- Holds the stator, front bearing and end shield of a servo motor that drives a robot's shoulder. 180 a year.
- Datum: the mounting face and motor axis. Distances run backward unless stated.
- Mount: a flat seat, 141 mm across, with four M5 threads on a 126 mm circle, at 45 degrees. The reducer in front has a 70 mm centring recess, 4.5 mm deep from the datum.
- Stator: 94 mm core from 12 to 60 mm, 86 mm windings 6 mm longer at each end, a 4 mm keyway facing up.
- Front bearing: 17 × 30 × 7, from 5 mm behind the face to 2 mm in front, then 1 mm for a wave washer.
- End shield: at 89 mm, with a 2 mm long pilot for the stator's bore and four M3 screws on a 101 mm circle, at 45 degrees.
- Power socket: on top at 76 mm, seat 52 mm from the axis, 14 mm hole, four M3 on an 18 mm square.
- Peak torque 12 Nm; continuous duty in a 40 °C hall.

Rotor and stator must share one axis, so the stator bore and bearing seat are turned in one chucking from 6061 bar. Aluminium also carries the winding's heat to the wall.

The bore is 93.9 mm, 0.1 under the stator, which goes in with the housing hot. A 4 mm pin in the keyway backs up the grip; alone it would see 12 / 0.047 = 255 N.

The first 31 mm is a 108 mm square with its corners turned to 140 mm, to fit the seat. Those corners hold the four mounting screws outside the stator. Behind them a 107 mm barrel is enough: its wall of 6.5 mm takes the M3 threads. A 70 mm nose, 4 mm long, centres the motor in the reducer.

Between winding and shield, 21 mm stays free for the leads. The flat for the socket is milled over that space, so the socket goes straight in.

The model, in CadQuery:

```python
"""Motor housing. The mounting face is at z = 0; z runs forward along the motor's axis, so distances backward are negative, and y points up."""

import cadquery as cq

EDGE = 0.5  # lead-in chamfer of turned edges and seats
SLIP = 0.04  # comes off a pilot or a shaft that slides in
PIN_GRIP = 0.02  # the hole of a dowel is so much under
SHRINK = 0.1  # and that of a stator, which goes into its housing at 150 C
PITCH = {3: 0.5, 4: 0.7, 5: 0.8, 6: 1, 8: 1.25, 10: 1.5, 12: 1.75}
CLEARANCE = {3: 3.4, 4: 4.5, 5: 5.5, 6: 6.6, 8: 9}
STATOR_D = 94
WINDING_H = 6
WINDING_ROOM_D = 88
STATOR_SEAT = STATOR_D - SHRINK
STATOR_PIN_D = 4
ARM_STACK = 48
FRONT_BEARING = (17, 30, 7)
FRONT_WALL, FRONT_LIP_D, STACK_GAP = 9, 26, 7
WAVE_GAP = 1
SHIELD_PILOT = 2
SHIELD_PCD = 101
SHIELD_THREAD = 8
POWER_GRID = 18
POWER_HOLE = 14
HOUSING_W, HOUSING_D, HOUSING_BLOCK = 108, 140, 31
HOUSING_BARREL_D, HOUSING_NOSE_D, HOUSING_NOSE, DRIVE_PCD = 107, 70, 4, 126
TERMINAL_ROOM, TERMINAL_FLAT, SOCKET_BACK = 21, 52, 13  # the free ring between winding and end shield, in which the leads are stowed, and the socket's seat over it
ARM_STACK_END = HOUSING_NOSE - FRONT_WALL - STACK_GAP
HOUSING_LENGTH = ARM_STACK + WINDING_H + TERMINAL_ROOM + SHIELD_PILOT - ARM_STACK_END
ARM_SOCKET_Z = SOCKET_BACK - HOUSING_LENGTH
ARM_STATOR_PIN_Z = -22

HOUSING_SOCKET = cq.Workplane(cq.Plane((0, TERMINAL_FLAT, ARM_SOCKET_Z), (-1, 0, 0), (0, 1, 0)))
HOUSING_PIN = cq.Workplane(cq.Plane((0, HOUSING_W / 2, ARM_STATOR_PIN_Z), (-1, 0, 0), (0, 1, 0)))
HOUSING_BACK = cq.Workplane(cq.Plane((0, 0, -HOUSING_LENGTH), (1, 0, 0), (0, 0, -1)))


def motor_housing_section():
    """Half the section of the turned piece, as (radius, z)."""
    wall = HOUSING_NOSE - FRONT_WALL
    seat_end = wall + FRONT_BEARING[2] + WAVE_GAP
    lip_edge = (HOUSING_NOSE - seat_end) / 4
    barrel, block, nose = HOUSING_BARREL_D / 2, HOUSING_D / 2, (HOUSING_NOSE_D - SLIP) / 2
    stator, winding, bearing, lip = STATOR_SEAT / 2, WINDING_ROOM_D / 2, FRONT_BEARING[1] / 2, FRONT_LIP_D / 2
    return [
        (barrel - EDGE, -HOUSING_LENGTH),
        (barrel, -HOUSING_LENGTH + EDGE),
        (barrel, -HOUSING_BLOCK),
        (block - EDGE, -HOUSING_BLOCK),
        (block, -HOUSING_BLOCK + EDGE),
        (block, -EDGE),
        (block - EDGE, 0),
        (nose, 0),
        (nose, HOUSING_NOSE - EDGE),
        (nose - EDGE, HOUSING_NOSE),
        (lip + lip_edge, HOUSING_NOSE),
        (lip, HOUSING_NOSE - lip_edge),
        (lip, seat_end + lip_edge),
        (lip + lip_edge, seat_end),
        (bearing, seat_end),
        (bearing, wall + EDGE),
        (bearing + EDGE, wall),
        (winding, wall),
        (winding, ARM_STACK_END + EDGE),
        (winding + EDGE, ARM_STACK_END),
        (stator, ARM_STACK_END),
        (stator, -HOUSING_LENGTH + EDGE),
        (stator + EDGE, -HOUSING_LENGTH),
    ]


def make_motor_housing():
    socket_room = HOUSING_SOCKET.rect(HOUSING_W, 2 * SOCKET_BACK + 2).extrude(HOUSING_W)
    housing = (
        cq.Workplane("XZ")
        .polyline(motor_housing_section())
        .close()
        .revolve(360, (0, 0), (0, 1))
        .intersect(cq.Workplane("XY").box(HOUSING_W, HOUSING_W, 4 * HOUSING_LENGTH))
        .cut(socket_room)
    )
    housing = (
        housing.copyWorkplane(cq.Workplane("XY"))
        .polarArray(DRIVE_PCD / 2, 45, 360, 4)
        .hole(CLEARANCE[5], HOUSING_BLOCK)
    )
    # A metric thread; a blind one is drilled two and a half pitches deeper.
    for diameter, depth in ((3, SHIELD_THREAD), (3 - PITCH[3], SHIELD_THREAD + 2.5 * PITCH[3])):
        housing = (
            housing.copyWorkplane(HOUSING_BACK)
            .polarArray(SHIELD_PCD / 2, 45, 360, 4)
            .hole(diameter, depth)
        )
    return (
        housing.copyWorkplane(HOUSING_SOCKET)
        .pushPoints([(0, 0)])
        .hole(POWER_HOLE, HOUSING_W / 4)
        .copyWorkplane(HOUSING_SOCKET)
        .rarray(POWER_GRID, POWER_GRID, 2, 2)
        .hole(3, HOUSING_W / 4)
        .copyWorkplane(HOUSING_PIN)
        .pushPoints([(0, 0)])
        .hole(STATOR_PIN_D - PIN_GRIP, HOUSING_W / 4)
    )


result = make_motor_housing()
```
